A keyboard drawer's case is bolted to a rail at its front only, and two of these parts, one on each side, tie its rear to a slotted rail above. Taking the centre of that rail's rear slot as datum, the M4 screw in the case's upright side wall lies 205 mm behind and 373 mm below; the rail takes an M5 slot nut anywhere along its length. At rest each part is pulled with about 10 N, but a hand that leans with 100 N on the open drawer lifts the rear and presses each with 47 N along its length. 240 a year, indoors.

The load reverses, so a wire or strap that only pulls will not do; the part must resist buckling. A straight strip of DC01, 20 mm wide and 1.9 mm thick, runs 417 mm from just behind the rail to the case's screw. Its buckling load with hinged ends is π² x 210,000 x 11.4 / 417² = 136 N, nearly three times the 47 N.

The strip lies flat against the case's side wall, while the rail's rear face is square to it. One bend at the top therefore makes a 26 mm tab for the M5 screw. The outline and both holes are laser-cut before folding.

The tab's hole is 6.6 mm, which gives the M5 screw 0.8 mm of play all round for the case's height.

The tab points the same way on both sides. As the slot nut can sit anywhere, no mirrored part is needed.

The part in CadQuery (millimetres):

```python
"""Drawer stay. It ties the drawer case's rear to the top rail, whose rear slot is the origin"""

import math

import cadquery as cq

PLATE_T = 1.9
CLEAR = {3: 3.4, 4: 4.5, 5: 5.5, 6: 6.6, 8: 9}
DECK_Z = 648
PROFILE = 40
HOOD_H = 1000
HOOD_TOP = DECK_Z + HOOD_H
TOP_Z = HOOD_TOP - PROFILE / 2
DRAWER_Z = 1255
CASE_SCREWS = (45, 245)
STAY_W = 20
STAY_TAB = 26
STAY_HOLE = 16


t, a = PLATE_T, STAY_W / 2
knee, eye = (2 * t + a + 4, 0), (CASE_SCREWS[1] - PROFILE, DRAWER_Z - TOP_Z)
slope = math.atan2(knee[1] - eye[1], eye[0] - knee[0])
dy, dz = a * math.sin(slope), a * math.cos(slope)

plate = (
    cq.Workplane("YZ")
    .moveTo(0, a)
    .lineTo(knee[0], a)
    .tangentArcPoint((knee[0] + dy, knee[1] + dz), relative=False)
    .lineTo(eye[0] + dy, eye[1] + dz)
    .threePointArc((eye[0] + dz, eye[1] - dy), (eye[0] - dy, eye[1] - dz))
    .lineTo(knee[0] - a * math.tan(slope / 2), -a)
    .lineTo(0, -a)
    .close()
    .moveTo(*eye)
    .circle(CLEAR[4] / 2)
    .extrude(t)
)
tab = (
    cq.Workplane("XZ")
    .moveTo(STAY_TAB / 2, 0)
    .rect(STAY_TAB, STAY_W)
    .moveTo(STAY_HOLE, 0)
    .circle(CLEAR[6] / 2)
    .extrude(-t)
)

# the bend, inside and outside
stay = (
    plate.union(tab)
    .edges(cq.selectors.NearestToPointSelector((t, t, 0)))
    .fillet(t)
    .edges(cq.selectors.NearestToPointSelector((0, 0, 0)))
    .fillet(2 * t)
)

result = stay
```
